- Guides a hand-moved magnet barrel that slides and turns on a fixed tube. One bush sits at each end of the magnets.
- Datum: the tube's axis. The tube is ground stainless steel, 25.4 mm outside.
- The barrel's seat is 43.6 inside. Each bush may take 10 mm of its length.
- One bush is held by a countersunk M2 x 6 screw through the barrel, whose tip reaches 17.4 from the axis.
- The same bush carries a threaded M4 ball plunger, 9 long, which presses on the tube with 7 N and is adjusted from outside. It stands 60° round from the screw. The barrel's holes for both lie over the middle of the bush's length.
- Bush faces also act as end stops, for a 12 N push.
- Works dry, in air at room temperature; removed before baking.
- 100 a year.

The bush slides dry on a ground tube that must not be scratched, and it must also hold threads. PEEK does both, and turns well from bar.

The 25.5 bore leaves 0.1 mm of play on the tube, and the 43.5 outside leaves 0.1 in the barrel. Both are cut in one holding, so they run true. The bush takes the full 10 mm of length, of which 9 guide, between the bore's chamfers.

The wall comes out at 9 mm, the plunger's own length, so the M4 thread runs right through and supports the plunger along nearly its whole body. The M2 hole is blind, tapped 5.2 deep. The screw enters about 4.4, so it tightens before it bottoms and never reaches the tube.

Both bushes get both threads, though only one of each pair uses them. One piece is then made and stocked, and it cannot be fitted at the wrong end. Chamfers of 0.5 ease it onto the tube.

CAD program (OpenSCAD, mm):

```openscad
// Barrel bush.

$fn = 192;

EDGE = 0.5;
SLIP = 0.1;  // on the diameter of a seat for a machined piece
SET_M4 = [4, 2];
SUNK_M2 = [2, 4.48, 1.3];
SUNK_TAPPED = 5.2;
SUNK_DRILLED = 5.8;
CORE_M2 = 1.6;
BARREL_SEAT = 43.6;
BUSH_L = 10;
BUSH_BORE = 25.5;
PLUNGER_CLOCK = -60;

outside = BARREL_SEAT - SLIP;
eps = 0.01;

// A place at radius r whose z points away from the axis.
module radial(angle, r, z = 0) {
    rotate([0, 0, angle]) translate([r, 0, z]) rotate([0, 90, 0]) children();
}

// A ring with all four rims chamfered.
module annulus(outside, bore, length, edge) {
    ro = outside / 2;
    ri = bore / 2;
    rotate_extrude()
        polygon([
            [ri + edge, 0],
            [ro - edge, 0],
            [ro, edge],
            [ro, length - edge],
            [ro - edge, length],
            [ri + edge, length],
            [ri, length - edge],
            [ri, edge]
        ]);
}

difference() {
    annulus(outside, BUSH_BORE, BUSH_L, EDGE);

    // plunger hole, through one wall
    radial(PLUNGER_CLOCK, 0, BUSH_L / 2)
        cylinder(d = SET_M4[0], h = outside);

    // blind M2 hole: thread, then the core drilled deeper
    radial(0, outside / 2, BUSH_L / 2) {
        translate([0, 0, -SUNK_TAPPED])
            cylinder(d = SUNK_M2[0], h = SUNK_TAPPED + eps);
        translate([0, 0, -SUNK_DRILLED])
            cylinder(d = CORE_M2, h = SUNK_DRILLED + eps);
    }
}
```
